Each wheel of a pool robot is an open moulding with a soft tyre. This part closes its outer face and keeps the tyre on. Heights count outward from the rim's end face.

- Wheel: rim face from R73.1 to R76.2; three bosses on R20, tops at −6, for 3.5 mm screws; ribs up to −9.5.
- Tyre: bore R76.2; its lip reaches in to R69.5, underside at +2.55. Its 24 keys, from R75.2 outward, stand 0.4 above the rim face and must be squeezed down.
- Hub cap: 54 mm disc, edge underside at +2.1. Its 27.2 mm skirt snaps through a panel 2.4 thick whose outer face lies at −3.6.
- Cap forces: 25 N to push in, 40 N to pull out.
- Visible, in full sun and chlorinated water.
- 80,000 a year.

Sun and a visible face point to ASA, moulded with a polished cavity.

The edge is a flat flange out to R76 and 2.5 thick. It fills the groove under the tyre's lip with 0.05 to spare, and the three screws pull it down on the keys. So the tyre is held without being stretched.

Inward, a cone and a shallow dome about 3 mm thick rise 3.4 above the rim face. The dome stiffens the wide span between flange and screws. In the middle, a well of R27.5 leaves 0.5 round the cap. Its floor is the 2.4 panel, which sits on the bosses and has a 27.5 mm hole with a lead-in for the cap's fingers.

The gate is on the flange's edge, on a flat 0.6 deep, where its stub stays clear of the tyre's bore. The 24 keys stand every 15°, one of them in line with each screw. Over a key, the flat would end the flange at R75.4 and leave most of that key unsqueezed, and the stub could touch it. So the flat is turned by 7.5° from the line of a screw, to lie midway between two keys. They leave about 13 between them; cut right across the edge, the flat would be 19 long and reach over both, so it is only 12 long.

The part in FreeCAD (millimetres):

```python
"""Wheel dish. The light grey face of a wheel: a shallow dome, a cone up to the tyre's lip, and a well for the cap.

z points outward, and the rim's end face lies at z = 22.5 (RIM_TOP).
"""

import math
import FreeCAD as App
import Part
from FreeCAD import Vector

DRAFT = 0.7
COVE = 1.6
SCREW_CLEAR = 3.9
DISH_R = 76.0
DISH_FLAT = DISH_R - 0.6  # under the tyre's lip; it keeps the gate's vestige off the tyre's bore
RIM_TOP = 22.5
RIM_KEYS = 24  # the tyre's keys, one of them in line with each screw
HUB_TOP = 16.0
DISH_SCREW_R = 20.0
CAP_R = 27.0
CAP_SKIRT_R = 13.6


def lean(length, angle=DRAFT):
    return abs(length) * math.tan(math.radians(angle))


def block(xs, ys, z0, z1, angle=DRAFT):
    """An upright block that has its sizes at z0 and is drafted toward z1."""
    (x0, x1), (y0, y1) = sorted(xs), sorted(ys)
    wires = []
    for z, inset in ((z0, 0.0), (z1, lean(z1 - z0, angle))):
        a, b, c, d = x0 + inset, x1 - inset, y0 + inset, y1 - inset
        wires.append(Part.makePolygon([Vector(a, c, z), Vector(b, c, z), Vector(b, d, z), Vector(a, d, z), Vector(a, c, z)]))
    return Part.makeLoft(wires, True, True)


def point(x, z):
    return Vector(x, 0, z)


def round_lines(before, corner, after, r):
    """Start, middle and end of the round between two lines."""
    u = (before - corner).normalize()
    v = (after - corner).normalize()
    half = u.getAngle(v) / 2
    reach = r / math.tan(half)
    bisector = (u + v).normalize()
    middle = corner + bisector * (r / math.sin(half) - r)
    return corner + u * reach, middle, corner + v * reach


def round_arc(end, corner, arc, r):
    """The round between the line from corner to end and an arc: its point on the line, its middle and its point on the arc."""
    centre, radius = arc.Curve.Center, arc.Curve.Radius
    u = (end - corner).normalize()
    chord = arc.valueAt((arc.FirstParameter + arc.LastParameter) / 2) - corner
    n = (chord - u * chord.dot(u)).normalize()
    reach = radius + r if (end - centre).Length > radius else radius - r
    a = corner + n * r - centre
    b = a.dot(u)
    root = math.sqrt(b * b - a.dot(a) + reach * reach)
    t = min(-b - root, -b + root, key=abs)
    m = corner + u * t + n * r
    middle = m + (corner - m).normalize() * r
    return corner + u * t, middle, centre + (m - centre).normalize() * radius


floor, well = HUB_TOP + 0.5, CAP_R + 0.5

# corners of the section
lip = point(well + 0.7, 25.9)
well_top = point(well, 25.4)
well_foot = point(well - 0.2, floor + 2.4)
skirt_top = point(CAP_SKIRT_R + 0.9, floor + 2.4)
under_foot = point(well + 2, floor)
under_top = point(well + 2.2, 22.9)
under_mid = point(46, 20.8)
under_low = point(63.4, 17.6)
rim_in = point(69.6, RIM_TOP)
rim_out = point(DISH_R, RIM_TOP)
face_in = point(68.6, 25)
dome_low = point(62.6, 20.6)
dome_mid = point(46, 23.8)

under = Part.Arc(under_top, under_mid, under_low).toShape()
dome = Part.Arc(dome_low, dome_mid, lip).toShape()

r1 = round_lines(well_top, well_foot, skirt_top, COVE)
r2 = round_lines(point(CAP_SKIRT_R + 0.15, floor), under_foot, under_top, COVE + 2.4)
r3 = round_arc(under_foot, under_top, under, COVE)
r4 = round_arc(rim_in, under_low, under, COVE + 2.4)
r5 = round_lines(under_low, rim_in, rim_out, COVE)
r6 = round_arc(face_in, dome_low, dome, COVE)

edges = Part.makePolygon([lip, well_top, r1[0]]).Edges
edges.append(Part.Arc(*r1).toShape())
edges += Part.makePolygon([r1[2], skirt_top, point(CAP_SKIRT_R + 0.15, floor + 1.2), point(CAP_SKIRT_R + 0.15, floor), r2[0]]).Edges
edges.append(Part.Arc(*r2).toShape())
edges.append(Part.LineSegment(r2[2], r3[0]).toShape())
edges.append(Part.Arc(*r3).toShape())
edges.append(Part.Arc(r3[2], under_mid, r4[2]).toShape())
edges.append(Part.Arc(r4[2], r4[1], r4[0]).toShape())
edges.append(Part.LineSegment(r4[0], r5[0]).toShape())
edges.append(Part.Arc(*r5).toShape())
edges += Part.makePolygon([r5[2], rim_out, point(DISH_R - 0.1, 25), face_in, r6[0]]).Edges
edges.append(Part.Arc(*r6).toShape())
edges.append(Part.Arc(r6[2], dome_mid, lip).toShape())

section = Part.Face(Part.Wire(edges))
dish = section.revolve(Vector(0, 0, 0), Vector(0, 0, 1), 360)

for i in range(3):
    angle = math.radians(120 * i)
    foot = Vector(DISH_SCREW_R * math.cos(angle), DISH_SCREW_R * math.sin(angle), floor + 2.4 - 3)
    dish = dish.cut(Part.makeCylinder(SCREW_CLEAR / 2, 3, foot))

gate = block((DISH_FLAT, DISH_R + 2), (-6, 6), RIM_TOP, RIM_TOP + 3, angle=-DRAFT)
dish = dish.cut(gate.rotated(Vector(0, 0, 0), Vector(0, 0, 1), 180 / RIM_KEYS))  # midway between two keys

result = dish
Part.show(result)
```
